A clean-air bench ships as a cabinet and a stand. Please design the stand's top side member, on which one side of the cabinet rests.

Take the stand's front face as datum. The side frame is 680 mm deep, and its front and rear legs are 30 mm square steel tubes with 1.5 mm walls, flush with its ends and mitred at 45 degrees at the top. The cabinet's base is a 30 mm square tube lying along the top of this member. It has M8 threads in its underside at 80 and 600 mm, on the centreline.

The customer makes this joint from below with a hex key. The screws are 20 mm long, with 13 mm heads and 16 mm washers. The user's knees are near, so no screw head may stick out or show.

Each side carries at most 790 N: half of 100 kg, plus a 300 N hand load. It is wiped with water, indoors. Volume is 2,000 a year, for left and right.

The screws decide the shape. Each goes up through a 22 mm hole in the underside, which passes its 16 mm washer, and bears on the inside of the top wall round a 9 mm hole. Only that one wall is clamped, so tightening cannot crush the tube, and the head stays inside. A snap-in plug closes the large hole.

The rail is 30 x 1.5 mm square steel tube, matched to the legs, sawn to 680 mm with 45 degree ends, welded and powder-coated. The holes lie 80 mm from either end, so the same part fits left and right.

As the worst case I put all 790 N at mid-length between leg centres 650 mm apart: 790 x 650 / 4 / 1,548 = 83 MPa. At a screw, 65 mm from the leg's centre, the holes cut the section modulus to about 760 mm³, but the moment is smaller too, even with all 790 N right over the screw: 790 x 65 x 585 / 650 / 760 = 61 MPa. Steel S235 yields at 235 MPa.

CAD program (FreeCAD, mm):

```python
"""Top rail, along x from one end; +y points down, to the inside of the side frame."""

from math import radians, tan

import FreeCAD as App
import Part
from FreeCAD import Vector

TUBE, WALL, TUBE_R = 30, 1.5, 1.5  # square tube
HALF = TUBE / 2
CLEAR = {3: 3.4, 4: 4.5, 5: 5.5, 6: 6.6, 8: 9}  # holes by screw size
PLUG_HOLE = 22
DEPTH = 680
CABINET_BOLT_END = 80
Y_CABINET_BOLTS = (CABINET_BOLT_END, DEPTH - CABINET_BOLT_END)
INSIDE = Vector(0, 1, 0)
OUTSIDE = Vector(0, -1, 0)


def tube(start, end, mitres=(0, 0), drilled=()):
    """drilled: (x, face, diameter)."""
    x0 = start - TUBE
    length = end - start + 2 * TUBE
    bore = TUBE - 2 * WALL

    piece = Part.makeBox(length, TUBE, TUBE, Vector(x0, -HALF, -HALF))
    piece = piece.makeFillet(TUBE_R, [e for e in piece.Edges if e.BoundBox.XLength > TUBE])
    piece = piece.cut(Part.makeBox(length, bore, bore, Vector(x0, -bore / 2, -bore / 2)))

    # mitred ends
    a, b = (TUBE * tan(radians(m)) for m in mitres)
    outline = Part.makePolygon([
        Vector(start - a, -TUBE, -TUBE),
        Vector(end - b, -TUBE, -TUBE),
        Vector(end + b, TUBE, -TUBE),
        Vector(start + a, TUBE, -TUBE),
        Vector(start - a, -TUBE, -TUBE),
    ])
    piece = piece.common(Part.Face(outline).extrude(Vector(0, 0, 2 * TUBE)))

    for x, face, d in drilled:
        piece = piece.cut(Part.makeCylinder(d / 2, 2 * WALL, Vector(x, 0, 0) + face * HALF, face * -1))
    return piece


def bolt_holes(places):
    """The bolt goes in through the large hole and bears on the far wall."""
    return [hole for x in places for hole in ((x, INSIDE, PLUG_HOLE), (x, OUTSIDE, CLEAR[8]))]


length = DEPTH
drilled = bolt_holes(Y_CABINET_BOLTS)

result = tube(HALF, length - HALF, (45, -45), drilled)
Part.show(result)
```
